This strut closes a clamp's toggle. Positions are (x, z) in mm from its pivot in the operating lever, with the clamp open.

- Pivot: 6.05 pin between lever cheeks 5.6 apart.
- Far end: rocks about (74, 45.5). It pushes rearwards on the flat point of an M8 screw 5.9 behind that centre, and upwards on a flat roof 6.0 above it. The housing is 12 wide inside, with a 5.6 slot below, and the strut must not drop out of it.
- Locked, the strut has turned 22 degrees towards the lever. Its lower edge must then rest on a release nose at (21.6, 7.8) in its own frame. The nose's pivot lies at (29.2, 6.5), with 5 of metal round it.
- An M5 stop screw points up at (-8.5, -6.3).

Thrust is 3.1 kN, 50 closings a day. We need 20,000 a year.

Rocking on a flat screw point under load makes this a hard part. Of the thrust, 2.8 kN goes into the screw along a 5 mm line, which gives a contact pressure of about 1.9 GPa. I choose 5 mm C45 strip, blanked, hardened, tempered and plated.

The foot is round about its rocking centre, with a radius of 5.9 mm. It touches the screw and runs 0.1 mm under the roof. A 6 mm peg, half sheared 2.5 mm out of one side, makes the foot 7.5 mm thick, so it cannot fall through the 5.6 mm slot.

A corner on the lower edge lands on the release nose. Behind it a notch clears the nose's pivot. The notch leaves a neck of 8.3 mm, with the thrust 3 mm off its centre: about 240 MPa.

The eye is reamed to 6.2 mm, and a short toe beyond it meets the stop screw.

The part in CadQuery (millimetres):

```python
"""Toggle link."""

from math import tan
import cadquery as cq

C = (53.5, -25)  # the link's pivot, and the part's origin; C and E are measured from the clamp's jaw pivot
E = (127.5, 20.5)  # the centre of the link's round foot
HOLE_D = 6.2
LINK_T = 5
LINK_TOE = [(-4, 4.6, 6), (-13.6, -2.2, 2), (-10.5, -6.1, 2.5), (-5, -4.6, 4), (1.2, -6.8, 6)]  # meets the stop screw
LINK_NOTCH = [(21.6, 7.8, 2.5), (22.8, 14.5, 5), (31.2, 14.3, 2.5)]
FOOT_R = 5.9  # a solid foot, round about E, which rocks on the screw's point and under the housing's roof
LINK_FOOT = [(-12.6, -10.2, 5), (3.8, -8.2, 4), (8.5, 8.2, FOOT_R), (-13.3, 2.7, 10)]  # from E
LINK_OUTLINE = [*LINK_TOE, *LINK_NOTCH, *[(x + E[0] - C[0], z + E[1] - C[1], r) for x, z, r in LINK_FOOT]]
PEG_AT, PEG_D, PEG_H = (E[0] - C[0] - 6, E[1] - C[1] - 2.4), 6, 2.5  # half sheared out of the foot, which it traps above the housing's slot


def outline(corners):
    """The wire round the corners, each rounded by its radius."""
    points, ends = [cq.Vector(x, z) for x, z, _ in corners], []
    for k, (at, corner) in enumerate(zip(points, corners)):
        back, on = (points[k - 1] - at).normalized(), (points[(k + 1) % len(points)] - at).normalized()
        reach = corner[2] / tan(back.getAngle(on) / 2)
        ends.append((at + back * reach, at + on * reach))
    wire = cq.Workplane("XZ").moveTo(ends[-1][1].x, ends[-1][1].y)
    for start, end in ends:
        wire = wire.lineTo(start.x, start.y).tangentArcPoint((end.x, end.y), relative=False)
    return wire.close()


link = outline(LINK_OUTLINE).extrude(LINK_T / 2, both=True)
link = link.cut(cq.Workplane("XZ").circle(HOLE_D / 2).extrude(LINK_T, both=True))

# the peg, and the pit behind it
peg = cq.Workplane("XZ").workplane(offset=LINK_T / 2).moveTo(*PEG_AT).circle(PEG_D / 2).extrude(PEG_H)
pit = cq.Workplane("XZ").workplane(offset=-LINK_T / 2).moveTo(*PEG_AT).circle(PEG_D / 2).extrude(PEG_H)

result = link.union(peg).cut(pit)
```
